Fifty of these, bonded into a stack 25 mm long, form the stator iron of a brushless motor; that makes 250,000 a year. The stack slips into a 57 mm housing bore and must take its angle from a groove there, 4 mm wide and 30 mm from the axis. Inside it turns a ten-pole magnet rotor of 30 mm diameter at 3080 rpm. Twelve coils are wound in place by needle, each on its own tooth: 22 turns of 0.56 mm wire over a moulded liner 0.9 mm thick, with 1.2 mm left between neighbouring coils for the needle.

The field reverses at 3080 / 60 x 5 = 257 Hz, so the iron is thin electrical steel, M400-50A at 0.5 mm, stamped in a progressive die.

The outside is 56.96 mm, to slip into the bore. A tab 3.7 mm wide reaches 29.7 mm from the axis and runs in the groove with 0.3 mm of play. It stands behind a tooth, where the iron is deepest. The bore of 31 mm leaves an air gap of 0.5 mm.

Teeth are 4 mm wide with parallel sides. The ring is 4.3 mm deep behind them and 3.4 mm at the middle of a slot, more than it needs, since it carries half a tooth's flux each way. Each side of a coil then has about 5.4 x 2.0 = 10.8 mm² for 22 x 0.246 = 5.4 mm² of copper, half full, which a needle can wind. The slot's mouth is 2 mm, to let needle and wire in.

CAD program (CadQuery, mm):

```python
"""Lamination."""

import math
import cadquery as cq

CAST_R = 0.5
SLIP = 0.04
STATOR_D = 57
GROOVE_AT = 210
GROOVE_W = 4
GROOVE_R = 30
GROOVE_PLAY = 0.3
SLOTS = 12
SHEET_T = 0.5
STATOR_BORE, TOOTH_W, SHOE, YOKE, SLOT_MOUTH, SLOT_R = 31, 4, 17, 24.2, 2, 0.4


def polar(radius, angle):
    return radius * math.cos(math.radians(angle)), radius * math.sin(math.radians(angle))


def rotated(point, angle):
    c, s = polar(1, angle)
    return point[0] * c - point[1] * s, point[0] * s + point[1] * c


def groove(play=0):
    """The keyway in the housing's bore or, less its play, what runs in it."""
    length = GROOVE_R - YOKE - 1
    return (
        cq.Workplane("XY")
        .box(length, GROOVE_W - play, SHEET_T, centered=(False, True, False))
        .edges("|Z")
        .fillet(CAST_R)
        .translate((GROOVE_R - play - length, 0, 0))
        .rotate((0, 0, 0), (0, 0, 1), GROOVE_AT)
    )


HALF_SLOT = 180 / SLOTS


def slot():
    """The winding slot, centred on +X."""
    side, mouth = TOOTH_W / 2, SLOT_MOUTH / 2
    c, s = polar(1, HALF_SLOT)
    half = [(STATOR_BORE / 2 - 1, -mouth), rotated((SHOE, (SHOE * s - mouth) / c), -HALF_SLOT)]
    half += [rotated((u, side), -HALF_SLOT) for u in (SHOE, YOKE)]
    return (
        cq.Workplane("XY")
        .polyline([*half, (YOKE / c, 0), *[(x, -y) for x, y in half[::-1]]])
        .close()
        .extrude(SHEET_T)
        .edges("|Z")
        .filter(lambda e: abs(e.Center().y) > SLOT_MOUTH)  # the corners beside the teeth
        .fillet(SLOT_R)
    )


def lamination_blank():
    return cq.Workplane("XY").circle((STATOR_D - SLIP) / 2).extrude(SHEET_T).union(groove(GROOVE_PLAY))


sheet = lamination_blank().cut(cq.Workplane("XY").circle(STATOR_BORE / 2).extrude(SHEET_T))
winding_slot = slot()
for i in range(SLOTS):
    sheet = sheet.cut(winding_slot.rotate((0, 0, 0), (0, 0, 1), (2 * i + 1) * HALF_SLOT))

result = sheet
```
